A rigid nylon shell behind the thigh takes the push of a powered knee brace. Something has to lie between it and the wearer's trousers.

- The shell spans 52° each side of the back, from 64 to 168 mm above the knee's axis, with 12 mm corner radii.
- Its inner face is a cone: radius 56 mm + 0.1 mm per mm of height.
- Six countersunk screw heads lie flush in that face.
- Push: 290 N for a second or two at each rise.
- The wearer may sit in it between rises.
- 20 a year.

Comfort here is a matter of pressure and edges. The shell's face is about 123 × 104 mm, measured round the curve. Straight across it is 107 mm wide, and only that width counts against a push from behind, so 290 N makes 26 kPa on average. Foam evens that out where the shell and the thigh don't match.

I use a 4 mm sheet, cut flat and rolled into the shell, then glued. Every extra millimetre would move the shell further from the leg.

The pad is grown past the shell by about 4 mm at the top, 2 mm at the bottom and 2.5° at each side, so the wearer meets foam before the nylon edge. Its corners are rounded to follow the shell. It has no holes: an unbroken sheet covers the screw heads. The screws can then be reached only by peeling the pad off, which I accept. Pressure at the edges still has to be measured on wearers.

CAD program (build123d, mm):

```python
"""Thigh pad."""

import math
from bisect import bisect
from collections import namedtuple
from itertools import accumulate
from build123d import *

KNEE_Z = 227
LEAN = 15  # thigh and shin off upright: the knee stands at 150 degrees
AHEAD = 20  # the cuffs' middle lies in front of the knee's axis
KNEE = Pos(0, 0, KNEE_Z)
Limb = namedtuple("Limb", "place way radius taper dip_to")
THIGH = Limb(KNEE * Rot(-LEAN, 0, 0) * Pos(0, -AHEAD, 0), 1, 64, 0.1, 6)
CALF = Limb(KNEE * Rot(LEAN, 0, 0) * Pos(0, -AHEAD, 0), -1, 65, 0.055, -18)
WRAP = 2
STAY = 6
STAY_ANGLE = 52
STAY_CORNER = 12
PAD = 4
STAY_ENDS = {THIGH: (64, 168), CALF: (-69, -174)}


def eased(table, column=1):
    """A smooth curve through a table's rows that never overshoots them, as a function of the first column."""
    xs, ys = [r[0] for r in table], [r[column] for r in table]
    rates = [(d - c) / (b - a) for a, b, c, d in zip(xs, xs[1:], ys, ys[1:])]
    slopes = [rates[0], *(2 * p * q / (p + q) if p * q > 0 else 0 for p, q in zip(rates, rates[1:])), rates[-1]]

    def curve(x):
        k = min(max(bisect(xs, x) - 1, 0), len(rates) - 1)
        step = xs[k + 1] - xs[k]
        t = min(max((x - xs[k]) / step, 0), 1)
        return ys[k] + (ys[k + 1] - ys[k]) * ramp(t, 0, 1) + step * t * (1 - t) * (slopes[k] * (1 - t) - slopes[k + 1] * t)
    return curve


def ramp(x, start, end):
    t = min(max((x - start) / (end - start), 0), 1)
    return t * t * (3 - 2 * t)


def steps(start, end, step):
    count = max(round(abs(end - start) / step), 1)
    return [start + (end - start) * k / count for k in range(count + 1)]


def cone(limb):
    """A surface round a limb is given by how far it reaches in each direction, at each height."""
    return lambda angle, z: limb.radius + limb.taper * z


def facing(surface, angle, z):
    return Vector(math.sin(math.radians(angle)), -math.cos(math.radians(angle)), surface(angle, z - 0.5) - surface(angle, z + 0.5)).normalized()


def spot(surface, angle, z, lift=0):
    """The point of a surface that faces that way at that height, lifted off it."""
    s, c = math.sin(math.radians(angle)), math.cos(math.radians(angle))
    out, aside = surface(angle, z), (surface(angle + 0.05, z) - surface(angle - 0.05, z)) / math.radians(0.1)
    return Vector(out * s + aside * c, aside * s - out * c, z) + facing(surface, angle, z) * lift


def thinned(rows, step=9, turn=9):
    """As many of the rows as the edges' length and turning call for."""
    moves = [[q[k] - p[k] for k in (0, 1)] for p, q in zip(rows, rows[1:])]
    costs = [max(m.length / step + n.get_angle(m) / turn for m, n in zip(now, before)) for now, before in zip(moves, moves[:1] + moves)]
    run = [0, *accumulate(costs)]
    return [rows[k] for k in sorted({min(bisect(run, s - 1e-9), len(rows) - 1) for s in steps(0, run[-1], 1)})]


def normals(rows):
    middles = [(a + b) / 2 for a, b in rows]
    ways = [(q - p).normalized() for p, q in zip(middles, middles[1:])]
    return [(p + q).cross(b - a).normalized() for (a, b), p, q in zip(rows, ways[:1] + ways, ways + ways[-1:])]


def rails(rows, lift=0):
    """The two edges through the rows, lifted off the middle surface."""
    run = [0, *accumulate(max((c - a).length, (d - b).length) for (a, b), (c, d) in zip(rows, rows[1:]))]
    return [Edge.make_spline([row[k] + n * lift for row, n in zip(rows, normals(rows))], parameters=run) for k in (0, 1)]


def cloth(rows, thickness):
    """The solid of one thickness through the rows, in panels that end where it has turned by 40 degrees or its curve changes."""
    ways, gaps = normals(rows), [max((c - a).length, (d - b).length) for (a, b), (c, d) in zip(rows, rows[1:])]
    turned = [0, *accumulate(m.get_angle(n) for m, n in zip(ways, ways[1:]))]
    seams = sorted({0, *(bisect(turned, t) for t in steps(0, turned[-1], 40)[1:-1]), *(k for k in range(1, len(gaps)) if not 0.55 < gaps[k] / gaps[k - 1] < 1.8), len(gaps)})
    edges = rails(rows, -thickness / 2) + rails(rows, thickness / 2)[::-1]
    corners = [[row[k] + n * (side * thickness / 2) for k, side in ((0, -1), (1, -1), (1, 1), (0, 1))] for row, n in zip(rows, ways)]
    faces = [Face(Wire.make_polygon(corners[k])) for k in (0, -1)]
    for first, last in zip(seams, seams[1:]):
        panel = [edge.trim(a, b) for edge, a, b in zip(edges, corners[first], corners[last])]
        faces += [Face.make_surface_from_curves(a, b) for a, b in zip(panel, panel[1:] + panel[:1])]
    return Solid(Shell(faces)).fix()


def patch_rows(limb, top, hem, lift):
    upper, lower = eased(top), eased(hem)
    return thinned([tuple(spot(cone(limb), a, edge(a), lift(a)) for edge in (lower, upper)) for a in steps(top[0][0], top[-1][0], 0.25)])


def pad_rows(limb, grow=3):
    low, high = sorted(STAY_ENDS[limb])
    low, high, corner = low - grow, high + grow, math.degrees(STAY_CORNER / limb.radius)
    quarter = [(STAY_ANGLE + grow - corner * (1 - math.cos(t)), STAY_CORNER * (1 - math.sin(t))) for t in steps(0.3, math.pi / 2, 0.2)]
    angles = [(180 - a, d) for a, d in quarter] + [(180 + a, d) for a, d in quarter[::-1]]
    return patch_rows(limb, [(a, high - d) for a, d in angles], [(a, low + d) for a, d in angles], lambda a: -WRAP - STAY - PAD / 2)


rows = pad_rows(THIGH)
thickness = PAD

with BuildPart() as part:
    add(cloth(rows, thickness))

result = part.part
```
